This board carries the front end of a table-top spinning wheel's flyer, whose axis is on the centreline, 246 mm above the table. A 47 x 9 mm ball bearing must lift straight up out of it; the bearing's front face lies 6 mm behind the board's front. Two keepers on the front, screwed 41 mm out and 16 below the axis, reach 5.1 mm in, within a radius of 26.3 about the axis.

Behind the board, two 15 mm thick rails meet it with their middles 88.5 mm out, on 6 mm dowels at heights 33 and 65. A control panel is screwed on from behind, 73 out, at heights 28 and 54. Its controls cover 122 x 43 mm, centred 41 up, and are worked from the front. Feet 10 mm high stand 113 out. A leaning hand loads the bearing with up to 120 N. 300 a year.

The bearing has to lift out, so I end the board at the axis's height and let the bearing lie in a half-round saddle. The saddle is 47.4 mm across with its centre 0.2 above the axis, so a 47 mm ring on its floor sits exactly at 246. The load is small: 120 N over 47 x 9 mm is 0.3 MPa. Birch plywood of 15 mm takes it easily, and its thickness just holds the 6 mm in front of the bearing and the bearing's own 9.

The outline is 250 wide at the feet, for a steady stance, and narrows to 76 at the top, which leaves 14 mm of wood beside the saddle. An arch 128 wide and 70 above the table clears the controls by 3 mm a side. A recess of 53 mm, 6 deep, takes the keepers' noses.

The board is routed from both faces, because recess and keeper pilots are in front and dowel holes and panel pilots behind. The foot pilots are drilled in a jig. Face edges get a 1 mm chamfer, then varnish.

CAD program (CadQuery, mm):

```python
"""Front upright."""

import cadquery as cq

PLY = 15
FOOT_H = 10
FOOT_X = 113
WIDTH, TOP_W, SHOULDER_Z, AXIS_Z = 250, 76, 88, 246  # the flyer's axis lies in the uprights' top edge
TOP_R, SHOULDER_R, EASE = 8, 5, 1
ARCH_W, ARCH_Z, ARCH_R = 128, 70, 20
RAIL_X = 81
FIT = 0.2
DOWEL_D = 6
DOWEL_FACE = 10
DOWELS = [(side * (RAIL_X + PLY / 2), z) for side in (1, -1) for z in (33, 65)]
PILOT_D = 2
PILOT_DEEP = 11.5
FOOT_PILOT_D, FOOT_PILOT_DEEP = 2.5, 18
PANEL_Z = 41
PANEL_SCREWS = [(side * 73, PANEL_Z + up) for side in (1, -1) for up in (13, -13)]
B6906 = (30, 47, 9)
BEARING_Y = 6  # front face of the 6906
RELIEF_D = 53  # in front of the saddle, for the keepers' noses
KEEPER_SCREW = (41, -16)
SADDLE_AT = (0, AXIS_Z + FIT)
FRONT_SADDLE_D = B6906[1] + 2 * FIT


def upright_outline():
    half = [(WIDTH / 2, FOOT_H), (WIDTH / 2, SHOULDER_Z), (TOP_W / 2, AXIS_Z)]
    return half + [(-x, y) for x, y in reversed(half)]


FOOT_HOLES = [(x, 0) for x in (FOOT_X, -FOOT_X)]


def upright_blank():
    arch = (
        cq.Workplane("XY")
        .box(ARCH_W, 2 * ARCH_Z, PLY, centered=(True, True, False))
        .edges("|Z")
        .fillet(ARCH_R)
    )
    return (
        cq.Workplane("XY")
        .polyline(upright_outline())
        .close()
        .extrude(PLY)
        .edges("|Z")
        .edges(">>Y[1]")
        .fillet(SHOULDER_R)
        .edges("|Z")
        .edges(">Y")
        .fillet(TOP_R)
        .cut(arch)
        .faces("<Z or >Z")
        .edges()
        .chamfer(EASE)
        .copyWorkplane(cq.Workplane("XZ", origin=(0, FOOT_H, PLY / 2)))
        .pushPoints(FOOT_HOLES)
        .hole(FOOT_PILOT_D, FOOT_PILOT_DEEP)
    )


KEEPER_SCREWS = [(side * KEEPER_SCREW[0], AXIS_Z + KEEPER_SCREW[1]) for side in (1, -1)]

back = cq.Workplane("XY")
front = cq.Workplane("XY", origin=(0, 0, PLY))

upright = (
    upright_blank()
    .copyWorkplane(back)
    .pushPoints([SADDLE_AT])
    .circle(FRONT_SADDLE_D / 2)
    .cutBlind(PLY)  # saddle for the 6906 bearing
    .copyWorkplane(front)
    .pushPoints([(0, AXIS_Z)])
    .circle(RELIEF_D / 2)
    .cutBlind(-BEARING_Y)
    .pushPoints(KEEPER_SCREWS)
    .circle(PILOT_D / 2)
    .cutBlind(-PILOT_DEEP)
    .copyWorkplane(back)
    .pushPoints(PANEL_SCREWS)
    .circle(PILOT_D / 2)
    .cutBlind(PILOT_DEEP)
    .pushPoints(DOWELS)
    .circle(DOWEL_D / 2)
    .cutBlind(DOWEL_FACE)
)

result = upright
```
